- Steadies the upright bar of a bought ankle joint behind the shank link of an exoskeleton. Two a year.
- Datum: midpoint between two M5 screws, 28 mm apart along the leg.
- The screws pass a clamp and the 4 mm link, and end in threads in the bar.
- Bar: 20 mm wide and 5 thick. Its upper end is 22 mm above the datum, with corners rounded to 3 mm, and it runs on downward to the ankle.
- Clamp: a channel 40.2 mm wide, with 12 mm of depth behind the link. Its flanks run from 24 mm above the datum to 34 below.
- At the end of the ankle's travel the bar tries to turn in the plane of the link with 80 N m.
- The screws alone must not have to hold this torque.
- Sweat and dust may reach it.

The narrow bar needs something to push against in a channel twice its width. A saddle does it: 40 mm wide to fit the clamp, with a groove 20.1 mm wide and 5 deep for the bar.

A 3 mm floor joins the two flanks into one piece and lies between bar and link, so the screws clamp the whole stack. The saddle is 8 mm thick in all and sits flush with the bar.

Length sets the pressure. The saddle is 50 mm long and holds 47 mm of the bar, whose rounded corners leave 44 mm to bear. At 80 N m a bar without play presses on the groove's edge with 6 x 80,000 / (5 x 44²) = 50 MPa at most, even if the screws help nothing. The 0.1 mm of play lets the bar tilt and bear near its ends first: on 5 mm at each end the pressure averages 80,000 / (39 x 5 x 5) = 82 MPa. 6061-T6 aluminium yields at about 276 MPa and bears that easily. It doesn't rust, but in sweat it corrodes where it touches the steel bar and the stainless link, so have it anodised. It is a simple milled block with two 5.5 mm holes.

CAD program (FreeCAD, mm):

```python
"""Ankle spacer.

y points up the leg, and the brief's datum lies at y = -352. z points from the bar to the link, whose back lies at z = 2.
"""

import FreeCAD as App
import Part
from FreeCAD import Vector

CLEAR = {3: 3.4, 4: 4.5, 5: 5.5, 6: 6.6}
CHANNEL_PLAY = 0.2
BAR_W = 40
BAR_FACE = 6
SHANK_T = 4
ANKLE_SCREWS, SPACER_T, SPACER_H = (338, 366), 3, 50  # the spacer is a saddle that keys the ankle's bar in the clamp
ANKLE_BAR_W = 20
ANKLE_BAR_T = 5
LINK_BACK = BAR_FACE - SHANK_T
ANKLE_Z = LINK_BACK - SPACER_T - ANKLE_BAR_T / 2


def about(width):
    return (-width / 2, width / 2)


def block(x, y, z, height):
    """A box between two x and two y, from z up."""
    return Part.makeBox(x[1] - x[0], y[1] - y[0], height, Vector(x[0], y[0], z))


ANKLE_HOLES = [(0, -y) for y in ANKLE_SCREWS]
SPACER_BACK = ANKLE_Z - ANKLE_BAR_T / 2

span = [y - sum(ANKLE_SCREWS) / 2 for y in about(SPACER_H)]
spacer = block(about(BAR_W), span, SPACER_BACK, LINK_BACK - SPACER_BACK)
spacer = spacer.cut(block(about(ANKLE_BAR_W + CHANNEL_PLAY / 2), span, SPACER_BACK, ANKLE_BAR_T))
for x, y in ANKLE_HOLES:
    spacer = spacer.cut(Part.makeCylinder(CLEAR[5] / 2, SPACER_T, Vector(x, y, LINK_BACK - SPACER_T)))

result = spacer
Part.show(result)
```
